The front of a benchtop machine's base carries the operator's controls and closes the gap between two side rails, 650 over their outsides and 15 to 135 above the bench. Measured from the machine's centre, the rails' front ends and the bench, it takes three 19 mm buttons at x 110, 160 and 260 and a 22 mm emergency stop at 210, all 36 ahead and 114 high with their axes tipped up 45 degrees; a snap-in rocker (28 x 22, for a 3 mm wall) at x 242 and a DE-9 socket (20 x 11.5, M3 screws 25 apart) at x -246 sit 37 high on an upright face 45 ahead. End plates hold it with M4 screws 10, 50.5 and 38.5 ahead at heights 128.5, 76.5 and 21, a 1.5 mm deck sheet with its underside at 131.5 enters its rear edge by 2.4, and an M4 earth screw goes through the bottom at x 190, 13 ahead; 200 a year.

Every control sits on one of two long flat faces and the outline never changes along the width, so this is a profile: 6063-T6, extruded, sawn to 650 and painted. The section has a 45 degree slope for buttons and stop, a short upright nose, and a lower face set back 12 beneath it for rocker and socket.

The wall is 3 mm all round because the rocker's barbs catch behind 3 mm. It also gives the socket's M3 screws six turns of thread. The back stays open, so panel nuts and leads are reached from behind.

Three screw ports run the full length at the end plates' screw positions. They are extruded at tapping size and only need threads at both ends. A thickened lip at the top rear has a groove 2 high and 3 deep for the deck sheet, which leaves 0.6 of play in depth. The controls' round holes are drilled 0.3 over size, and the two rectangular openings are milled. Paint would insulate the earth screw's lug, so the inside face is masked 12 across round its hole and stays bare.

The part in CadQuery (millimetres):

```python
"""Fascia, in the machine's frame: x from its centre, y to the rear with the side rails' front ends at -337, z up from the bench."""

import math
import cadquery as cq

BOTH = (-1, 1)
PITCH = {3: 0.5, 4: 0.7, 5: 0.8, 6: 1, 8: 1.25}
CLEARANCE = {3: 3.4, 4: 4.5, 5: 5.5, 6: 6.6, 8: 9}

DEPTH = 788
SHEET = 1.5
PLATE = 3
WALL = 3
FOOT_H = 15
BASE_W, BASE_TOP = 650, 135
NOSE_Y = -DEPTH / 2
SIDE_FRONT = -337
DECK_TOP = 133
DECK_UNDER = DECK_TOP - SHEET
GROOVE_W = 2
GROOVE_DEPTH = 3
SLOPE, NOSE_UNDER, NOSE_STEP = 42, 70, 12
FASCIA_OUTLINE = [(SIDE_FRONT, BASE_TOP), (NOSE_Y + SLOPE, BASE_TOP), (NOSE_Y, BASE_TOP - SLOPE), (NOSE_Y, NOSE_UNDER),
                  (NOSE_Y + NOSE_STEP, NOSE_UNDER), (NOSE_Y + NOSE_STEP, FOOT_H), (SIDE_FRONT, FOOT_H)]
FASCIA_PORTS = [((-347, 128.5), -90), ((-387.5, 76.5), 45), ((-375.5, 21), 45)]  # centre, way that it opens
SLOPE_AT = cq.Plane(origin=(0, NOSE_Y + SLOPE / 2, BASE_TOP - SLOPE / 2), xDir=(1, 0, 0), normal=(0, -1, 1))
CONTROL_X, CONTROL_PITCH = 110, 50
BUTTONS_AT = [(CONTROL_X + k * CONTROL_PITCH, 0) for k in (0, 1, 3)]
STOP_AT = (CONTROL_X + 2 * CONTROL_PITCH, 0)
BUTTON_D = 19
STOP_D = 22
PANEL_PLAY = 0.3
LOWER_FACE_AT = cq.Plane(origin=(0, NOSE_Y + NOSE_STEP, 37), xDir=(1, 0, 0), normal=(0, -1, 0))
ROCKER_X, ROCKER_CUT = 242, (28, 22)  # KCD4 rocker
DSUB_X, DSUB_CUT = -246, (20, 11.5)  # DE-9 socket
DSUB_SCREW_D = 3
DSUB_SCREWS = [(DSUB_X + x, 0) for x in (-12.5, 12.5)]
FASCIA_SCREW_D, FASCIA_SCREW_LENGTH = 4, 12
FASCIA_EARTH = (190, -350, FOOT_H)


def section_plane():
    return cq.Workplane("YZ", origin=(-BASE_W / 2, 0, 0))


def strip(y0, y1, z0, z1):
    return section_plane().moveTo((y0 + y1) / 2, (z0 + z1) / 2).rect(y1 - y0, z1 - z0).extrude(BASE_W)


def screw_port(centre, d, angle):
    """An extruded screw port at the tap's core size, open toward angle."""
    place = section_plane().transformed(rotate=(0, 0, angle), offset=(*centre, 0))
    ring = place.circle(d / 2 + 2).circle((d - PITCH[d]) / 2).extrude(BASE_W)
    mouth = (
        place.polyline([(0, -0.15 * d), (d + 1, -0.4 * d), (d + 1, 0.4 * d), (0, 0.15 * d)])
        .close()
        .extrude(BASE_W, combine=False)
    )
    return ring.cut(mouth)


def pad(x, length, width, r):
    """A rectangle with round corners, sunk through the lower face."""
    return (
        cq.Workplane(LOWER_FACE_AT)
        .moveTo(x, 0)
        .rect(length, width)
        .extrude(-WALL)
        .edges("|Y")
        .fillet(r)
    )


def holes(plane, points, d, depth):
    return cq.Workplane(plane).pushPoints(points).circle(d / 2).extrude(-depth)


room = (
    section_plane()
    .polyline([(SIDE_FRONT + 2 * WALL, BASE_TOP), *FASCIA_OUTLINE[1:-1], (SIDE_FRONT + 2 * WALL, FOOT_H)])
    .close()
    .offset2D(-WALL, "intersection")
    .extrude(BASE_W)
)

fascia = (
    section_plane()
    .polyline(FASCIA_OUTLINE)
    .close()
    .extrude(BASE_W)
    .edges("|X and (not >Y)")
    .fillet(2)
    .cut(room)
    .union(strip(SIDE_FRONT - 7, SIDE_FRONT, DECK_UNDER - 2.5, BASE_TOP))
    .cut(strip(SIDE_FRONT - GROOVE_DEPTH, SIDE_FRONT, DECK_UNDER, DECK_UNDER + GROOVE_W))
)
for centre, angle in FASCIA_PORTS:
    fascia = fascia.union(screw_port(centre, FASCIA_SCREW_D, angle))

fascia = (
    fascia
    .cut(holes(SLOPE_AT, BUTTONS_AT, BUTTON_D + PANEL_PLAY, WALL + 1))
    .cut(holes(SLOPE_AT, [STOP_AT], STOP_D + PANEL_PLAY, WALL + 1))
    .cut(pad(ROCKER_X, *ROCKER_CUT, 2.5))
    .cut(pad(DSUB_X, *DSUB_CUT, 2.5))
    .cut(holes(LOWER_FACE_AT, DSUB_SCREWS, DSUB_SCREW_D, WALL))
    .cut(cq.Workplane("XY", origin=FASCIA_EARTH).circle(CLEARANCE[4] / 2).extrude(WALL))
)

# threads along the screw ports, from both ends
thread = math.ceil(FASCIA_SCREW_LENGTH - PLATE + 2 * PITCH[FASCIA_SCREW_D])
for hand in BOTH:
    fascia = fascia.cut(
        cq.Workplane("YZ", origin=(hand * BASE_W / 2, 0, 0))
        .pushPoints([p for p, _ in FASCIA_PORTS])
        .circle(FASCIA_SCREW_D / 2)
        .extrude(-hand * thread)
    )

result = fascia
```
